This arm carries a gear shaper's crankshaft and swings 12.5 degrees about a rear pivot to shift the stroke. Measured from the pivot axis and the arm's middle plane, the crank axis lies 556 mm forward, with a 125 x 34 mm bearing 256 to 290 mm far and two of 110 x 22 mm 256 to 300 mm near; the base's pivot lugs, of 103 mm radius, stand 160 to 228 mm near and 92 to 208 mm far; belts run from the pivot to the crank and down into the base; a ball screw with a 170 x 134 mm nut flange is lowered through the arm and hung from trunnions on its cover, 741 mm forward and 22 mm far. At 387 mm far the connecting rod pushes up with 15 kN, at 318 mm forward two stops with 89 kN each; we need 20 a year.

The rod pushes far to one side of the screw, so the arm is twisted by 15 kN x (387 - 22) mm = 5.5 kN m. I make it a deep trough with a 36 mm floor, which the screwed cover closes into a stiff box.

It is cast in GJL-300 from a foam pattern, as its rooms and slots would otherwise need core boxes for only 20 a year. It is then stress relieved and milled.

Two slots part the rear into three knuckles and clear the lugs by at least 5 mm. The crank's bearings sit in bosses that stand out beyond the side walls. Their middles are 551 mm apart and the rod overhangs by only 114 mm, so the far bearing carries 15 x 665/551 = 18 kN.

The belt room is open below for the second belt. A hole of 220 x 210 mm in the floor lets the nut's flange through. Two round pads underneath meet the stops.

The part in build123d (millimetres):

```python
"""Swing arm."""

import math
from build123d import *

PIVOT_Z = 720
ARM_TILT, ARM_RANGE = 1.8, (-7.5, 5)
CRANK_X = 556
SCREW_Y = 22
LEAD_IN = 1
EDGE_BREAK = 0.5
CAST_FILLET = 5
ENTRY = (0.5, 2.5)  # how much wider a large bore starts, and how deep
CAST_CHAMFER = 2
SHOULDER_Z = 527
ROOM_R = 20
REAR_PLATE = (118, 163)
SHEET_T, SHEET_EDGE = 3, 9
LIFT_THREAD = (16, 27)
STOP_X = 318
STOP_Y = (-194, 150)
STOP_H = 6
STOP_PAD = (36, 15)
ARM_HALF, ARM_NOSE, ARM_TOP, KNUCKLE_R = 263, 942, 105, 107
ARM_UNDERSIDE = ((-21, -140), (250, -140), (450, -162), (660, -162), (ARM_NOSE, -82))
LUG_SLOTS = ((-233, -155), (87, 215))
LUG_SLOT = ((-130, 110), (110, 110), (305, -150), (305, -170), (-130, -170))
ARM_FLOOR = 36
ARM_ROOMS = (((150, 425), LUG_SLOTS[0]), ((90, 425), (-122, 55)), ((150, 425), LUG_SLOTS[1]),
             ((455, 628), (-160, 160)), ((656, 905), (-170, 214)))
BELT_ROOM, RELAY_ROOM_D = ((-55, 470), (-100, 55), (-180, 70)), 140
RELAY_BOSS_D, RELAY_FACES = 80, (-95, 50)  # milled faces that locate the relay pulley
SCREW_HOLE = ((680, 900), (SCREW_Y - 105, SCREW_Y + 105), (-180, 0))
NEAR_BOSS, FAR_BOSS = (200, -308), (186, 296)  # diameter, face
SIDE_PLATE, SIDE_PLATE_AT = (100, 66), (324, 66)
ARM_SIDE_HOLES = ((279, 90), (295, 49), (310, 27), (324, -4))
COVER_TOP = 132
COVER_ROW_Y, COVER_ROW = 250, (16, 82, 175, 270, 374, 438, 524, 620, 680, 806, 875, 931)
COVER_INNER = ((18, 45), (18, -138), (440, -106), (440, 106), (440, -180), (440, 180), (527, -180), (527, 180),
               (615, -184), (876, -190), (931, -190), (931, -123), (931, -47), (931, 92), (931, 160))
ARM_LIFT_AT = ((55, -128), (575, -212), (575, 212))  # in the joint face
PIVOT_D = 60
PIVOT_CAP_T = 28
PIVOT_SPIGOT = 80
PIVOT_CAP_PCD = 126
PIVOT_DOWEL_ANGLE = 243
RELAY_HEAD, RELAY_SLEEVE = (76, -153, -143), (70, -143, 85)  # the relay pulley's hollow axle
PAIR_Y = (-300, -278)
PAIR_SEAL_Y, CRANK_BORE, GREASE_Y = -232, 92, (-249, 246)
SEAL_CARRIER_Y = 220
SEAL_CARRIER_BORE = 115
FAR_RING, NEAR_RING, RING_T = (168, 152), (164, 138), 14  # diameter, screw circle
PIN_COLLAR = 50
SLEEVE_D = 48
TEETH = 44
BELT_PITCH = 8
BELT_LAND = 0.69
BELT_BACK = 1.55
BELT_TOOTH = (3.2, 2.55)
ROLLER_D = 100
IDLER_X = (395, 335)
IDLER_FLANGE = (82, 4)
IDLER_PCD = 64
IDLER_SHANK = 40
IDLER_BOSS = 70
TRACK_X = (832, 864)
RAIL_SEAT_H = 4.5
CAM_RAILS = {"upper": (0, 6.4, (-20, 79), (-11, 27)), "lower": (0, -6.7, (-53, 25), (18, -7)),
             "long": (1, -4.2, (-128, 106), (86, 40))}  # track, the dog's angle about the pivot, span and screws from the dog
BAR_X = (904, 944)
BAR_T = 10
BAR_SCREWS = (80, -50)
OIL_BLOCK = (36, 36, 22)
PORT_D = 10
PORT_PITCH = 1
PORT_DEPTH = 8
ARM_BLOCK_AT = (732, -116)
PITCH = {3: 0.5, 4: 0.7, 5: 0.8, 6: 1, 8: 1.25, 10: 1.5, 12: 1.75, 14: 2, 16: 2}
BEARING = {"NN3016": (80, 125, 34), "7212": (60, 110, 22), "22208": (40, 80, 23), "30212": (60, 110, 23.75),
           "30206": (30, 62, 17.25), "61814": (70, 90, 10), "6205": (25, 52, 15), "6208": (40, 80, 18),
           "NATR10": (10, 30, 15)}
SEALS = {"Crank seal": (90, 110, 12), "Flywheel seal": (70, 90, 10), "Screw seal": (100, 120, 12),
         "Worm seal": (30, 47, 7), "Lid seal": (30, 55, 7), "Main bearing seal": (75, 100, 10),
         "Paired bearing seal": (70, 100, 10), "Rod seal": (PIN_COLLAR, 62, 7), "Rod cover seal": (SLEEVE_D, 62, 8),
         "Pivot inner seal": (PIVOT_D, 80, 8), "Pivot outer seal": (PIVOT_SPIGOT, 115, 10)}
DOWEL_D = 10
DOWEL_L = 40
DOWEL_TIGHT = 9.99
CUT = Mode.SUBTRACT
ABOVE, BELOW = (Align.CENTER, Align.CENTER, Align.MIN), (Align.CENTER, Align.CENTER, Align.MAX)
NEAR, DOWN = Rot(90, 0, 0), Rot(180, 0, 0)
FRONT, FAR, REAR = (Rot(0, 0, angle) * NEAR for angle in (90, 180, 270))
SIDES = ((-1, NEAR), (1, FAR))


def lift(z):
    return Pos(0, 0, z)


def nose_up(angle):
    return Rot(0, -angle, 0)


def polar(radius, angle):
    return radius * math.cos(math.radians(angle)), radius * math.sin(math.radians(angle))


def about(middle, width):
    return middle - width / 2, middle + width / 2


def mid(span):
    return sum(span) / 2


def size(span):
    return abs(span[1] - span[0])


def bolt_circle(pcd, count, z=0, start=0):
    return [Pos(*polar(pcd / 2, start + 360 * k / count), z) for k in range(count)]


def corners(length, width, z=0, edge=0):
    return [Pos(a * (length / 2 - edge), b * (width / 2 - edge), z) for a in (-1, 1) for b in (-1, 1)]


def on(frames, places):
    """Each of the places in each of the frames."""
    return [frame * place for frame in (frames if isinstance(frames, list) else [frames]) for place in places]


def tangent(point, centre, radius, hand):
    """Where the line from a point touches a circle."""
    dx, dz = point[0] - centre[0], point[1] - centre[1]
    x, z = polar(radius, math.degrees(math.atan2(dz, dx) + hand * math.acos(radius / math.hypot(dx, dz))))
    return centre[0] + x, centre[1] + z


def arm_on_base(swing=0):
    return lift(PIVOT_Z) * nose_up(ARM_TILT + swing)


PULLEY_R = TEETH * BELT_PITCH / (2 * math.pi) - BELT_LAND
ON_PULLEY, ON_TEETH, ON_BACK = PULLEY_R + BELT_LAND, ROLLER_D / 2 + BELT_TOOTH[0] + BELT_LAND, -ROLLER_D / 2 - BELT_BACK
CRANK_AXIS = Pos(CRANK_X, 0, 0) * FAR
STOP_SEATS = [Pos(STOP_X, y, SHOULDER_Z) for y in STOP_Y]
PIVOT_CAPS = [Pos(0, side * ARM_HALF, 0) * way for side, way in SIDES]
STOP_PADS = on(arm_on_base(ARM_RANGE[0]).inverse() * lift(STOP_H), STOP_SEATS)
FAR_RING_SEAT, NEAR_RING_SEAT = CRANK_AXIS * lift(FAR_BOSS[1]), CRANK_AXIS * lift(NEAR_BOSS[1]) * DOWN
GREASE_PORTS = [Pos(CRANK_X, y, ARM_UNDERSIDE[2][1] + 1) * DOWN for y in GREASE_Y]
IDLER_Z = (ON_TEETH - ON_PULLEY, ON_BACK - ON_PULLEY)
IDLER_SEATS = [Pos(x, ARM_HALF, z) * FAR for x, z in zip(IDLER_X, IDLER_Z)]
SIDE_PLATE_SEAT = Pos(SIDE_PLATE_AT[0], ARM_HALF, SIDE_PLATE_AT[1]) * FAR
COVER_SCREWS = [Pos(x, y, COVER_TOP) for x, y in (*((x, side * COVER_ROW_Y) for side in (-1, 1) for x in COVER_ROW), *COVER_INNER)]
ARM_BLOCK = Pos(ARM_BLOCK_AT[0], -ARM_HALF, ARM_BLOCK_AT[1]) * NEAR
RAIL_SEATS = {name: nose_up(angle) * Pos(TRACK_X[track], ARM_HALF, 0) * FAR for name, (track, angle, *_) in CAM_RAILS.items()}
RAIL_BOLTS = {name: [Pos(0, along, RAIL_SEAT_H) for along in screws] for name, (*_, screws) in CAM_RAILS.items()}
CAM_RAIL_SCREWS = [screw for name in CAM_RAILS for screw in on(RAIL_SEATS[name], RAIL_BOLTS[name])]
BAR_SEAT = Pos(mid(BAR_X), ARM_HALF, 0) * FAR
ARM_SIDE_THREADS = [Pos(x, -ARM_HALF, z) * NEAR for x, z in ARM_SIDE_HOLES]
PIVOT_CAP_SCREWS = bolt_circle(PIVOT_CAP_PCD, 4, PIVOT_CAP_T - 10, 45)
PIVOT_DOWEL = [Pos(*polar(PIVOT_CAP_PCD / 2, PIVOT_DOWEL_ANGLE), 0)]
REAR_PLATE_SCREWS, SIDE_PLATE_SCREWS = (corners(*plate, SHEET_T, SHEET_EDGE) for plate in (REAR_PLATE, SIDE_PLATE))
FAR_RING_SCREWS, NEAR_RING_SCREWS = (bolt_circle(pcd, 6, RING_T - 7) for _, pcd in (FAR_RING, NEAR_RING))
IDLER_SCREWS = bolt_circle(IDLER_PCD, 3, IDLER_FLANGE[1], 90)
BAR_BOLTS = [Pos(0, z, BAR_T - 6) for z in BAR_SCREWS]
OIL_BLOCK_SCREWS = [Pos(a * 11, -12, OIL_BLOCK[2]) for a in (-1, 1)]
ARM_THREADS = (
    (COVER_SCREWS, 8, 40),
    (on(PIVOT_CAPS, PIVOT_CAP_SCREWS), 8, 35),
    ([*on(FAR_RING_SEAT, FAR_RING_SCREWS), *on(NEAR_RING_SEAT, NEAR_RING_SCREWS)], 6, 20),
    ([*on(IDLER_SEATS, IDLER_SCREWS), *on(BAR_SEAT, BAR_BOLTS)], 6, 16),
    ([*ARM_SIDE_THREADS, *on(SIDE_PLATE_SEAT, SIDE_PLATE_SCREWS)], 5, 12),
    ([CAM_RAIL_SCREWS[0], *CAM_RAIL_SCREWS[2:]], 4, 12),
    (on(ARM_BLOCK, OIL_BLOCK_SCREWS), 5, 30),
    ([Pos(*at, ARM_TOP) for at in ARM_LIFT_AT], *LIFT_THREAD))


def across(axis, span):
    """The sketch plane of a feature that runs along the axis over the span."""
    low, high = sorted(span)
    return {"x": Plane.YZ.offset(low), "y": Plane.XZ.offset(-high), "z": Plane.XY.offset(low)}[axis]


def prism(axis, span, points, radius=0, mode=Mode.ADD):
    plane = across(axis, span)
    with BuildSketch(plane) as outline:
        Polygon(*points, align=None)
        if radius:
            fillet(outline.vertices(), radius)
    extrude(outline.sketch, amount=size(span), dir=plane.z_dir, mode=mode)


def block(x, y, z, radius=0, axis="z", mode=Mode.ADD):
    """A box; its edges along the axis are rounded."""
    span, (a0, a1), (b0, b1) = {"x": (x, y, z), "y": (y, x, z), "z": (z, x, y)}[axis]
    prism(axis, span, [(a0, b0), (a1, b0), (a1, b1), (a0, b1)], radius, mode)


def barrel(axis, span, diameter, centre=(0, 0), mode=Mode.ADD):
    with BuildSketch(across(axis, span)) as outline:
        with Locations(centre):
            Circle(diameter / 2)
    extrude(outline.sketch, amount=size(span), mode=mode)


def turned(points, mode=Mode.ADD, rounded=(), radius=0):
    """A profile of (radius, z), revolved about z; some of its corners may be rounded."""
    with BuildSketch(Plane.XZ) as section:
        Polygon(*points, align=None)
        if rounded:
            fillet([section.vertices().sort_by_distance(corner)[0] for corner in rounded], radius)
    revolve(section.sketch, Axis.Z, mode=mode)


def stepped(steps, edge=0, mode=Mode.ADD):
    """A stepped shaft or bore along z, both ends chamfered by edge."""
    rim = [(d / 2, z) for d, *span in steps for z in span]
    (r0, z0), (r1, z1) = rim[0], rim[-1]
    if edge:
        rim = [(r0 - edge, z0), (r0, z0 + edge), *rim[1:-1], (r1, z1 - edge), (r1 - edge, z1)]
    turned([(0, z0), *rim, (0, z1)], mode)


def room(x, y, z, radius=ROOM_R, mode=CUT):
    """A cored room, rounded in all its corners."""
    with BuildPart() as core:
        block(x, y, z, radius)
        fillet(core.edges().filter_by(Plane.XY), radius / 2)
    add(core.part, mode=mode)


def face_at(body, place):
    """The flat face in the plane of a place that lies nearest to it."""
    plane = Plane(place)
    level = body.faces().filter_by(plane).filter_by(lambda face: plane.contains(face.center(), 0.01))
    return level.sort_by_distance(place.position)[0]


def rims(body, *places):
    """The edges of the faces at those places."""
    return ShapeList(dict.fromkeys(edge for place in places for edge in face_at(body, place).edges()))


def drill(places, diameter, depth, align=BELOW):
    with Locations(*places):
        Cylinder(diameter / 2, depth, align=align, mode=CUT)


def seat(places, diameter, depth, edge=LEAD_IN):
    """Bores with a lead-in at the mouth."""
    with BuildPart() as bore:
        turned([(0, -depth), (diameter / 2, -depth), (diameter / 2, -edge), (diameter / 2 + edge, 0), (0, 0)])
    with Locations(*places):
        add(bore.part, mode=CUT)


def entered(places, diameter, depth):
    """Bores that start a little wider, to guide what is pressed in."""
    drill(places, diameter + ENTRY[0], ENTRY[1])
    drill(places, diameter, depth)


def tap(places, thread, length):
    """Tapped holes for screws of that length under the head."""
    depth = math.ceil(length + 1.5 * PITCH[thread])
    with BuildPart() as hole:
        stepped([(round(thread - PITCH[thread] + 0.01, 1), -math.ceil(depth + 3 * PITCH[thread]), -depth), (thread, -depth, 0)])
    with Locations(*places):
        add(hole.part, mode=CUT)


def oil_port(places, depth, spot=0, bore=4):
    drill(places, PORT_D, PORT_DEPTH + 2)
    drill(places, PORT_D - PORT_PITCH, PORT_DEPTH + 4)
    drill(places, bore, depth)
    if spot:
        drill(places, 18, spot, ABOVE)


def dowel_holes(places):
    """Reamed past the dowel's end, and drilled further."""
    drill(places, DOWEL_TIGHT, DOWEL_L / 2 + 1)
    drill(places, DOWEL_D - 0.2, DOWEL_L / 2 + 4)


def swing_arm_casting():
    width, heel = about(0, 2 * ARM_HALF), ARM_UNDERSIDE[0]
    with BuildPart() as rooms:
        for x, y in ARM_ROOMS:
            block(x, y, (-200, ARM_TOP), 15)
        prism("y", width, [*((x, z + ARM_FLOOR) for x, z in ARM_UNDERSIDE), (ARM_NOSE, ARM_TOP + 60), (heel[0], ARM_TOP + 60)], 50,
              Mode.INTERSECT)
        floors = [face for face in rooms.faces() if face.bounding_box().max.Z < 0]
        fillet([edge for edge in rooms.edges() if sum(edge in face.edges() for face in floors) == 1], 2 * CAST_FILLET)
        for slot in LUG_SLOTS:
            prism("y", slot, [(x + ARM_FLOOR, z) for x, z in LUG_SLOT], mode=CUT)
    with BuildPart() as arm:
        # trough with three knuckles
        with BuildSketch(across("y", width)):
            with BuildLine():
                side = Polyline(tangent(heel, (0, 0), KNUCKLE_R, -1), *ARM_UNDERSIDE, (ARM_NOSE, 2 * ARM_TOP), (0, 2 * ARM_TOP),
                                (0, KNUCKLE_R))
                RadiusArc(side @ 1, side @ 0, -KNUCKLE_R)
            make_face()
        extrude(amount=size(width), dir=(0, -1, 0))
        fillet(arm.faces().filter_by(Axis.Y).edges(), 3)
        split(bisect_by=Plane.XY.offset(ARM_TOP), keep=Keep.BOTTOM)
        with BuildSketch(across("y", (LUG_SLOTS[0][1], LUG_SLOTS[1][0]))):
            with Locations((20, 0)):
                Rectangle(2 * KNUCKLE_R, 2 * KNUCKLE_R, align=Align.MAX)
            Circle(KNUCKLE_R, mode=CUT)
        extrude(amount=LUG_SLOTS[1][0] - LUG_SLOTS[0][1], mode=CUT)
        for slot in LUG_SLOTS:
            prism("y", slot, LUG_SLOT, mode=CUT)
        # cored rooms and openings
        add(rooms.part, mode=CUT)
        room(*BELT_ROOM, 2 * CAST_FILLET)
        barrel("y", BELT_ROOM[1], RELAY_ROOM_D, mode=CUT)
        block(*SCREW_HOLE, 40, mode=CUT)
        block(about(SIDE_PLATE_AT[0], SIDE_PLATE[0] - 34), (LUG_SLOTS[1][1], ARM_HALF), about(SIDE_PLATE_AT[1], SIDE_PLATE[1] - 34),
              10, "y", CUT)
        # bosses
        for (diameter, face), wall in zip((NEAR_BOSS, FAR_BOSS), width):
            barrel("y", (wall, face), diameter, (CRANK_X, 0))
            fillet(arm.edges(Select.LAST).filter_by_position(Axis.Y, *about(wall, 1)), 4)
        for span in zip(BELT_ROOM[1], RELAY_FACES):
            barrel("y", span, RELAY_BOSS_D)
        with Locations(*IDLER_SEATS):
            Cylinder(IDLER_BOSS / 2, ARM_HALF - BELT_ROOM[1][1], align=BELOW)
        with Locations(*STOP_PADS):
            Cylinder(STOP_PAD[0] / 2, STOP_PAD[1], align=ABOVE)
        chamfer(rims(arm.part, NEAR_RING_SEAT, FAR_RING_SEAT), CAST_CHAMFER)
    return arm.part


def make_swing_arm():
    _, seal, seal_width = SEALS["Paired bearing seal"]
    with BuildPart() as arm:
        add(swing_arm_casting())
        # edge breaks along the sides and the nose of the joint face
        for way, side, inward in (("x", -ARM_HALF, 1), ("x", ARM_HALF, -1), ("y", ARM_NOSE, -1)):
            corners = [(side, ARM_TOP), (side + inward * EDGE_BREAK, ARM_TOP), (side, ARM_TOP - EDGE_BREAK)]
            prism(way, about(0, 2 * ARM_NOSE), corners, mode=CUT)
        # bores
        seat(IDLER_SEATS, IDLER_SHANK, ARM_HALF)
        entered([NEAR_RING_SEAT], BEARING["7212"][1], PAIR_Y[1] + BEARING["7212"][2] - NEAR_BOSS[1])
        drill([NEAR_RING_SEAT], seal + ENTRY[0], PAIR_SEAL_Y - seal_width - NEAR_BOSS[1])
        drill([NEAR_RING_SEAT], seal, PAIR_SEAL_Y - NEAR_BOSS[1])
        drill([NEAR_RING_SEAT], CRANK_BORE, -NEAR_BOSS[1])
        entered([FAR_RING_SEAT], BEARING["NN3016"][1], FAR_BOSS[1] - SEAL_CARRIER_Y)
        drill([FAR_RING_SEAT], SEAL_CARRIER_BORE, FAR_BOSS[1])
        drill(PIVOT_CAPS, RELAY_SLEEVE[0], ARM_HALF)
        drill(PIVOT_CAPS[:1], RELAY_HEAD[0], ARM_HALF + RELAY_HEAD[2])
        entered(PIVOT_CAPS, PIVOT_SPIGOT, 60)
        # small holes
        for holes, thread, length in ARM_THREADS:
            tap(holes, thread, length)
        dowel_holes(on(PIVOT_CAPS, PIVOT_DOWEL))
        oil_port(GREASE_PORTS, -ARM_UNDERSIDE[2][1], 3, PORT_D - PORT_PITCH)
    return arm.part


result = make_swing_arm()
```
